- Job: carry the front bearing of a polisher's motor shaft, between the gear head and the motor housing.
- Datum: the motor's axis; X runs rearward from the spindle's axis.
- Bearing 12 × 32 × 10 mm, from X 35 to 45. An 18.2 mm fan hub turns close behind it.
- Gear head: flat rear face at X 42, with a 38 mm bore whose floor at X 35 meets the bearing's outer ring.
- Motor housing: front face at X 45, oval inside, 72 mm high and 70.4 mm wide.
- Gear head and housing share one outline at these faces: 77 mm high and wide, squarer below, with 10.4 mm lugs round the two upper screws.
- Four 4.2 mm screws pass through at Y ±24.5, Z 33.5 and Y ±29, Z −28.6. In the housing they enter 8.6 mm bosses.
- A 59 mm fan behind must blow forward, above and below the bearing.
- Load at 3 Nm on the pad: about 170 N sideways and 110 N rearward on the bearing.
- Warm, dusty air; grease in front.
- Quantity: 60,000 a year.

Three things must line up here: gear head, bearing and motor housing. One die-cast A380 plate does it, 3 mm thick between the two faces.

The hub is machined to 37.96 mm for the head's 38 mm bore, and the bearing seat inside it to 31.985 mm, a light press. That leaves a 3 mm wall. Hub, seat and front face are all open to the front, so they can be cut in one setting and stay concentric.

The hub stops at X 35.3. The bearing ring therefore stands 0.3 mm proud, and the gear head holds the ring itself. The shoulder at X 45 takes the 110 N rearward thrust.

A rim enters the housing by 2.5 mm with 0.1 to 0.2 mm of play a side and centres it. It is cut away round the screw bosses.

Two curved slots, 8.5 mm wide on a 27 mm radius, pass the air. Every opening runs along the motor's axis, so the die needs no side slides.

CAD program (FreeCAD, mm):

```python
"""Inner cover."""

import math
import FreeCAD as App
import Part
from FreeCAD import Vector

WALL, CAST_DRAFT, STOCK = 2.5, 2, 0.5
SIDES = (-1, 1)
FRONT_BEARING = (12, 32, 10)
FRONT_SEAT = FRONT_BEARING[1] - 0.015
SPIGOT_PLAY = 0.04
CASE_REAR = 42
HOUSING_X = 45
FLANGE = (-38.5, 38.5, 38.5, (2.7, 3.8))
CASE_SCREWS = [(s * y, z) for s in SIDES for y, z in ((24.5, 33.5), (29, -28.6))]
LUG_D = 10.4
CASE_BOSS_D = 8.6
FRONT_BEARING_X, HUB_SPIGOT_D = 35, 38
COLLAR_END, SEAM_X = 63, 153
TUBE = [(COLLAR_END, -38.3, 38.3, 37.5, 2.55), (SEAM_X, -37.4, 37.4, 36.6, 2.55)]
ORIGIN, X_AXIS, Y_AXIS = Vector(0, 0, 0), Vector(1, 0, 0), Vector(0, 1, 0)


def post(d, length, at, draft):
    """A round boss or core pin along X, d across at its start, that narrows by the draft."""
    end = d / 2 - length * math.tan(math.radians(draft))
    cone = Part.makeCone(d / 2, end, length, Vector(*at), X_AXIS)
    # the seam faces away from the middle of the part
    return cone.rotated(Vector(*at), X_AXIS, 180) if at[2] < 0 else cone


def spline(points, start, end):
    """A smooth cubic curve through the points, one unit of parameter apart, with these end derivatives."""
    last = len(points) - 1
    poles = [points[0], points[0] + start * (1 / 3)] + points[1:-1] + [points[-1] - end * (1 / 3), points[-1]]
    # each sweep brings the poles closer to a curve that meets every point
    for _ in range(50):
        for k in range(1, last):
            before, after = 1.5 if k == 1 else 1, 1.5 if k == last - 1 else 1
            rest = points[k] * 6 - poles[k] * before - poles[k + 2] * after
            poles[k + 1] = rest * (1 / (6 - before - after))
    curve = Part.BSplineCurve()
    curve.buildFromPolesMultsKnots(
        poles, [4] + [1] * (last - 1) + [4], [float(k) for k in range(last + 1)], False, 3
    )
    return curve.toShape()


def section(x, bottom, top, half, n):
    """An oval across X (n: 2 an ellipse, 5 nearly square; a pair for above and below)."""
    mid, tall, points = (bottom + top) / 2, (top - bottom) / 2, []
    for k in range(17):
        s, c = math.sin(k * math.pi / 16), math.cos(k * math.pi / 16)
        power = n[c < 0] if isinstance(n, tuple) else n
        r = (abs(s) ** power + abs(c) ** power) ** (-1 / power)
        points.append(Vector(x, -half * r * s, mid + tall * r * c))
    near = spline(points, *[Vector(0, way * half * math.pi / 16, 0) for way in SIDES])
    return Part.Wire([near, near.mirror(ORIGIN, Y_AXIS)])


def skin(rows):
    """A smooth body through the rows."""
    return Part.makeLoft([section(*row) for row in rows], True)


def flange(x0, x1, inset0=0, inset1=0):
    """The outline that gear case, inner cover and motor housing share, with its two upper screw lugs."""
    bottom, top, half, n = FLANGE
    plate = skin([(x, bottom + inset, top - inset, half - inset, n) for x, inset in ((x0, inset0), (x1, inset1))])
    for y, z in CASE_SCREWS:
        if z > 0:
            lug = Part.makeCone(LUG_D / 2 - inset0, LUG_D / 2 - inset1, x1 - x0, Vector(x0, y, z), X_AXIS)
            # the seam of the lug lies inside the plate
            plate = plate.fuse(lug.rotated(Vector(x0, y, z), X_AXIS, 180))
    return plate


def turned(profile):
    """A body of revolution about X from (radius, place along the axis)."""
    points = [Vector(h, 0, r) for r, h in profile]
    return Part.Face(Part.makePolygon(points + points[:1])).revolve(ORIGIN, X_AXIS, 360)


def bore_row(x, inset=0):
    """The motor housing's inside, which narrows toward the back."""
    (x0, _, top0, half0, n), (x1, _, top1, half1, _) = TUBE
    f = (x - x0) / (x1 - x0)
    top, half = top0 + f * (top1 - top0) - WALL - inset, half0 + f * (half1 - half0) - WALL - inset
    return x, -top, top, half, n


def arc_slot(x, length, radius, width, half_angle):
    """A drafted slot along an arc about X, centred on +Z."""
    grow = length * math.tan(math.radians(CAST_DRAFT))
    outer, inner = radius + width / 2, radius - width / 2
    points = [
        Vector(x, 0, inner),
        Vector(x, 0, outer),
        Vector(x + length, 0, outer + grow),
        Vector(x + length, 0, inner - grow),
    ]
    middle = Part.Face(Part.makePolygon(points + points[:1])).revolve(ORIGIN, X_AXIS, 2 * half_angle)
    middle = middle.rotated(ORIGIN, X_AXIS, -half_angle)
    # half a cone rounds each end
    centre = Vector(x, 0, radius)
    tip = Part.makeCone(width / 2, width / 2 + grow, length, centre, X_AXIS, 180)
    left = tip.rotated(ORIGIN, X_AXIS, half_angle)
    right = tip.rotated(centre, X_AXIS, 180).rotated(ORIGIN, X_AXIS, -half_angle)
    return middle.fuse(left).fuse(right)


def inner_cover_casting():
    face, back, hub_x = CASE_REAR - STOCK, HOUSING_X + WALL, FRONT_BEARING_X + 0.3 - STOCK
    cover = flange(face, HOUSING_X, 0, 0.1)
    cover = cover.fuse(skin([bore_row(HOUSING_X, 0.1), bore_row(back, 0.2)]))  # enters the motor housing
    cover = cover.cut(post(64, WALL, (HOUSING_X, 0, 0), -CAST_DRAFT))
    for y, z in CASE_SCREWS:
        cover = cover.cut(post(CASE_BOSS_D + 0.4, WALL, (HOUSING_X, y, z), -CAST_DRAFT))
    cover = cover.fuse(
        turned([
            (12.5, back),
            (HUB_SPIGOT_D / 2, back),
            (HUB_SPIGOT_D / 2 + 0.6, HOUSING_X),
            (HUB_SPIGOT_D / 2 + 0.6, face),
            (HUB_SPIGOT_D / 2 + 0.35, hub_x),
            (12.5, hub_x),
        ])
    )
    cover = cover.cut(
        turned([
            (0, hub_x),
            (FRONT_BEARING[1] / 2 - 0.3, hub_x),
            (FRONT_BEARING[1] / 2 - 0.7, HOUSING_X - 0.3),
            (13, HOUSING_X - 0.3),
            (12.8, back),
            (0, back),
        ])
    )
    slot = arc_slot(face, back - face, 27, 8.5, 35)
    cover = cover.cut(slot).cut(slot.rotated(ORIGIN, X_AXIS, 180))
    for y, z in CASE_SCREWS:
        cover = cover.cut(post(2 * 2.4, back - face, (face, y, z), -CAST_DRAFT))
    return cover


seat_end, hub_x = FRONT_BEARING_X + FRONT_BEARING[2], FRONT_BEARING_X + 0.3
cover = inner_cover_casting().cut(
    turned([
        (0, 30),
        (50, 30),
        (50, CASE_REAR),
        ((HUB_SPIGOT_D - SPIGOT_PLAY) / 2, CASE_REAR),
        ((HUB_SPIGOT_D - SPIGOT_PLAY) / 2, hub_x),
        (FRONT_SEAT / 2, hub_x),
        (FRONT_SEAT / 2, seat_end),
        (0, seat_end),
    ])
)

result = cover.removeSplitter()
Part.show(result)
```
